Food rides in this inner tub of a robot's cooled box, which staff wipe out every day. Datum: box centre line at the box's underside, 180 behind its front face, x left, y rear, z up, mm.

- At least 8 litres; cargo up to 10 kg.
- It stands on foam whose top is at z = 23. Foam walls begin at x = ±142, y = −87 and y = 161. The side ones end at z = 190.
- A lid gasket, 7 wide, presses on its top edge at z = 208. The gasket's inner outline is 280 x 222, centred on y = 35.
- A flat rim with an opening of 281 x 223 is bonded under that edge.
- A latch stands behind y = 154.
- A cold sink's boss comes through the front wall at x = 0, z = 118, in a grommet for a 50 mm hole.
- No seams or sharp inner corners. 20 a year.

A tub without seams suggests forming it from one sheet. Food-grade ABS is vacuum-formed over a simple tool, which 20 a year can carry. So deep a draw thins the sheet a lot. Tub and flange have about 2230 cm² of surface over an outline of 714 cm², so 5 mm clamped close round the flange would leave only 1.6 mm on average, and I want 2 mm in the wall. The 5 mm sheet is therefore clamped in a frame that opens 440 x 380 mm, so that its margin is drawn in too: that makes 2.6 mm on average. Even if the floor, which touches the tool first, keeps all its 5 mm, the rest averages 2.2 mm. The floor is drawn 2 mm thick, and what it keeps beyond that would press into the foam and lift the flange. After a first forming the tool is therefore cut down by that much, 3 mm at most, which costs under 0.2 litres.

The mouth is 274 x 216 mm and the depth 183 mm, about 9.9 litres before the cold sink goes in. The walls lean 3 degrees so that the tub leaves its tool. Corners of 25 mm at the mouth, which the lean narrows to 16 mm low down, and a floor radius of 15 mm help the sheet to flow and a cloth to reach everywhere.

The wall needn't carry the cargo. The floor lies on the foam, where 100 N make about 2 kPa. A flange of 300 x 238 mm gives the gasket a flat seat and ends where the latch begins. Its inner edge is rounded by 3 mm. The 50 mm hole for the cold sink is cut afterwards in a jig.

The model, in CadQuery:

```python
"""Box liner. A seamless tub that wipes clean."""

import math

import cadquery as cq

BOX_WALL = 3
SEAM_Z = 211
SEAM = 1
LID_Z = SEAM_Z + SEAM
GASKET_SQUEEZED = 4
FOAM_T = 20
TUB = (274, 216)
TUB_Y = 35
TUB_FLANGE = (300, 238)
TUB_WALL = 2
TUB_DRAFT = 3
TUB_ROUND, TUB_FLOOR_ROUND, TUB_LIP = 25, 15, 3
TUB_TOP, TUB_FLOOR = LID_Z - GASKET_SQUEEZED, BOX_WALL + FOAM_T + TUB_WALL
COOLER_Z = 118
COLD_FACE = -76.5
SINK_Y = -64
SINK_HOLE = 50


def rounded(w, h, radius):
    return cq.Sketch().rect(w, h).vertices().fillet(radius)


def tub_form(outset, size):
    """What lies under a skin that is outset from the tub's inner face: a slab with the tub's hollow."""
    top, floor = TUB_TOP - outset, TUB_FLOOR - outset
    draft = (top - floor) * math.tan(math.radians(TUB_DRAFT))
    mouth = rounded(TUB[0] + 2 * outset, TUB[1] + 2 * outset, TUB_ROUND + outset)
    foot = rounded(
        TUB[0] + 2 * (outset - draft),
        TUB[1] + 2 * (outset - draft),
        TUB_ROUND + outset - draft,
    )
    hollow = (
        cq.Workplane("XY", origin=(0, TUB_Y, floor))
        .placeSketch(foot, mouth.moved(cq.Location((0, 0, top - floor))))
        .loft(ruled=True)
        .faces("<Z")
        .edges()
        .fillet(TUB_FLOOR_ROUND + outset)
    )
    return (
        cq.Workplane("XY", origin=(0, TUB_Y, 0))
        .box(size[0], size[1], top, centered=(True, True, False))
        .cut(hollow)
        .faces(">Z")
        .edges("not (<X or >X or <Y or >Y)")
        .fillet(TUB_LIP - outset)
    )


sink_hole = (
    cq.Workplane("XZ", origin=(0, COLD_FACE, COOLER_Z))
    .circle(SINK_HOLE / 2)
    .extrude(-(SINK_Y - COLD_FACE))
)

liner = tub_form(0, TUB_FLANGE).cut(tub_form(TUB_WALL, TUB_FLANGE)).cut(sink_hole)

result = liner
```
